A sloping guard plate covers the root of a grapple jaw. Its middle is well supported, but its two outer edges hang free. Your part props one of them.

Datum: the jaw's pivot; x outward, y up. The guard's underside runs in a straight line from (211, 17) up to (58, 86). Below it lie a cross tube, 88.9 mm in diameter with its centre at (84, -14), and the jaw's skin, whose top face falls from (104, 11) to (208, -3). All three are welded: guard and tube are S355, the skin is wear steel of 450 HB.

If the driver shoves a wall with the back of the jaw, the full 25 kN of the dipper can land on this edge. Rubble and wet dirt collect round it. There are two in each grapple, so 600 a year.

Since the load comes straight down through the guard, a flat upright rib is enough: it works in compression and stands on tube and skin.

I choose 7.94 plate in S355, which welds to all three neighbours; on the hard skin that takes a dry joint and a soft, low-hydrogen wire. If the 25 kN lands on only 50 mm of the rib, the stress is 25,000 / (50 x 7.94) = 63 MPa. The rib is about 59 high at its tallest, some seven times its thickness, so it will not buckle.

The outline follows the neighbours. The top edge lies along the guard at 24 degrees and stops 4 short of each end, so the weld can run round the corner. The lower edge follows the skin, and an arc of 89.3 diameter sits over the tube with 0.4 of play for fitting up.

It is a single laser cut without holes or bends. Tube and skin set the rib's height and tilt, but nothing sets it along the tube. The welding jig must hold it there, its middle 161 from the jaw's middle; its outer face then stands 2 inside the guard's edge, which is at 167.

The model, in CadQuery:

```python
"""Rib A."""

from math import cos, radians, sin, tan
import cadquery as cq

T6 = 6.35
T8 = 7.94
FIT_UP = 0.4  # play of the arc over the tube, on its diameter
TUBE = (84, -14)
TUBE_D = 88.9
SKIN_BACK, SKIN_KNEE_Y, SKIN_R, SKIN_SWEEP = 358, -132, 125, 82.5
GUARD_END = 214
GUARD_A_Y = 23
GUARD_SLOPE = 24
GUARD_LENGTH = 168


def polar(r, angle, about=(0, 0)):
    return about[0] + r * cos(radians(angle)), about[1] + r * sin(radians(angle))


SKIN_KNEE = (SKIN_BACK - SKIN_R, SKIN_KNEE_Y)


def on_skin(x):
    """The point of the skin's top face at x."""
    x0, y0 = polar(SKIN_R, SKIN_SWEEP, SKIN_KNEE)
    return x, y0 + (x0 - x) * tan(radians(90 - SKIN_SWEEP))


def under_guard(guard_y, along):
    return polar(along, 180 - GUARD_SLOPE, polar(T6, -90 - GUARD_SLOPE, (GUARD_END, guard_y)))


guard_y = GUARD_A_Y

foot, head = under_guard(guard_y, 4), under_guard(guard_y, GUARD_LENGTH - 4)
tube = cq.Workplane("XY").moveTo(*TUBE).circle((TUBE_D + FIT_UP) / 2).extrude(T8)

result = (
    cq.Workplane("XY")
    .polyline([on_skin(TUBE[0] + 20), on_skin(foot[0]), foot, head, (head[0], on_skin(TUBE[0])[1])])
    .close()
    .extrude(T8)
    .cut(tube)
)
```
